Please design the ring that holds the window in the door of a plasma cleaner. It is the part people see round the glow, and 300 a year are needed.

All sizes count from the window's axis and the door's front face. The door has a recess of 66.5 diameter. In it lie an O-ring, the glass, a soft cushion and, level with the door's face, a steel screen of 66.1 diameter. The ring must keep this stack down against the O-ring, 3 mm cord on 57 mean diameter, which is squeezed by 0.7. It must also earth the screen to the door. The view through it has to be 50 clear.

The aluminium door is black anodised and 19 thick with vacuum behind it, so no hole may go through. A gas valve stands beside the window: stay within 48 of the axis and 8 of the door's face, fastenings included. When the chamber is pumped, air presses the glass inward and relieves the ring. Room air, hands and cleaning alcohol.

The ring has to press evenly on the screen's rim and touch both screen and door. It is a flat ring of 6061, turned from tube, 84 outside, 50 inside and 5 thick. It is anodised for handling, but its earthing face stays bare. The door's own anodising would still insulate it, so the door must be masked under the ring, from the recess out to 82 diameter, before it is anodised.

The flat underside lies on the door from the recess out to the rim, a band 8.75 wide. The screen is level with the door, so the ring stops on metal, and the squeeze of the O-ring does not depend on how hard the screws are tightened.

Four M3 screws sit on a radius of 37.5, outside the recess. Screws 12 long reach 7 into the door, well short of the vacuum side. Button heads 1.65 high bring the total to 6.65, inside the 8 allowed, and the 42 radius stays clear of the valve.

A 3 mm bevel at the front widens the view. Whether the screen stays earthed under vacuum is to be tested.

The model, in build123d:

```python
"""Window ring."""

from math import cos, radians, sin
from build123d import *

X, Y, Z = (1, 0, 0), (0, 1, 0), (0, 0, 1)
NX = (-1, 0, 0)
STANDING = (Align.CENTER, Align.CENTER, Align.MIN)
CLEAR = {3: 3.4, 4: 4.5}
RING_EDGE = 1
APERTURE = 50
RING_D, RING_T, RING_BEVEL, RING_SCREW_R = 84, 5, 3, 37.5


def polar(r, angle):
    return r * cos(radians(angle)), r * sin(radians(angle))


def at_z(z, spots):
    return [(x, y, z) for x, y in spots]


def place(point, way=Z, across=None):
    """Puts a piece's origin at point, its z along way and its x along across."""
    return Location(Plane(origin=point, z_dir=way, x_dir=across or (Y if way in (X, NX) else X)))


def drill(points, way, d, depth):
    with Locations(*[place(p, way) for p in points]):
        Cylinder(d / 2, depth, align=STANDING, mode=Mode.SUBTRACT)


RING_SCREWS = [polar(RING_SCREW_R, 45 + 90 * k) for k in range(4)]


def plain_ring(outside, bore, height):
    with BuildPart() as ring:
        with BuildSketch():
            Circle(outside / 2)
            Circle(bore / 2, mode=Mode.SUBTRACT)
        extrude(amount=height)
    return ring.part


with BuildPart() as ring:
    add(plain_ring(RING_D, APERTURE, RING_T))
    chamfer(ring.faces().sort_by(Axis.Z)[-1].outer_wire().edges(), RING_EDGE)
    chamfer(ring.faces().sort_by(Axis.Z)[-1].inner_wires().edges(), RING_BEVEL)
    drill(at_z(0, RING_SCREWS), Z, CLEAR[3], RING_T)

result = ring.part
```
